- Job: the upright vacuum wall of an oil diffusion pump. Oil vapour condenses on its inside, and copper water tube wound tightly round its outside carries away up to 2,600 W.
- Datum: centre of its lower end.
- Lower end: stands in a floor recess of 368.6 mm bore.
- Upper end: 390 mm up, in a flange recess of the same bore.
- A cold cap 166 mm wide hangs in the mouth. At least 750 cm2 must stay open round it.
- Side outlet: a level pipe, 60.3 mm outside, with its axis 82 mm up.
- Three arms, 103 mm up at 90, 210 and 330 degrees from the outlet, carry the pump. The worst takes 760 N at 86 mm from the wall.
- Air pressure outside, vacuum and hot oil inside.
- The price is tight; 120 are needed a year.

Vacuum alone asks little of this wall. At 368 mm outside and 5 mm thick, its hoop stress is 0.1 x 184 / 5 = 3.7 MPa. Even a long tube without end flanges would buckle only at 2 x 210,000 / 0.91 x (5 / 363)^3 = 1.2 MPa, twelve times the air's pressure.

The arms ask more. The worst brings 760 x 86 = 65,000 N mm into a small patch of wall. Bending stress there falls roughly with the square of the thickness, so 3 mm would be strained more than twice as hard. I keep 5 mm and would test the wall round those welds.

The bore of 358 mm leaves 790 cm2 open round the cold cap.

S235 is cheap and takes both weld and braze. The sheet is laser-cut, rolled and welded along one seam.

The outlet hole is cut afterwards, so rolling cannot distort it. It is 60.9 mm wide and centred 0.3 mm above the pipe's axis, so the pipe lies on its lower edge while it is welded.

The model, in FreeCAD:

```python
"""Barrel."""

import FreeCAD as App
import Part
from FreeCAD import Vector

WELD_GAP = 0.3
BARREL_R, BARREL_T, BARREL_Z = 184, 5, 217
RIM_R = 206
FLANGE_Z = 602
FLANGE_SOCKET = 5
BARREL_H = FLANGE_Z + FLANGE_SOCKET - BARREL_Z
NECK_D = 60.3
NECK_Z = 299


def annulus(d, bore, h):
    return Part.makeCylinder(d / 2, h).cut(Part.makeCylinder(bore / 2, h))


part = annulus(2 * BARREL_R, 2 * (BARREL_R - BARREL_T), BARREL_H)
neck_hole = Part.makeCylinder(
    NECK_D / 2 + WELD_GAP,
    RIM_R,
    Vector(0, 0, NECK_Z + WELD_GAP - BARREL_Z),  # the neck lies on the bottom of its hole
    Vector(1, 0, 0),
)

result = part.cut(neck_hole)
Part.show(result)
```
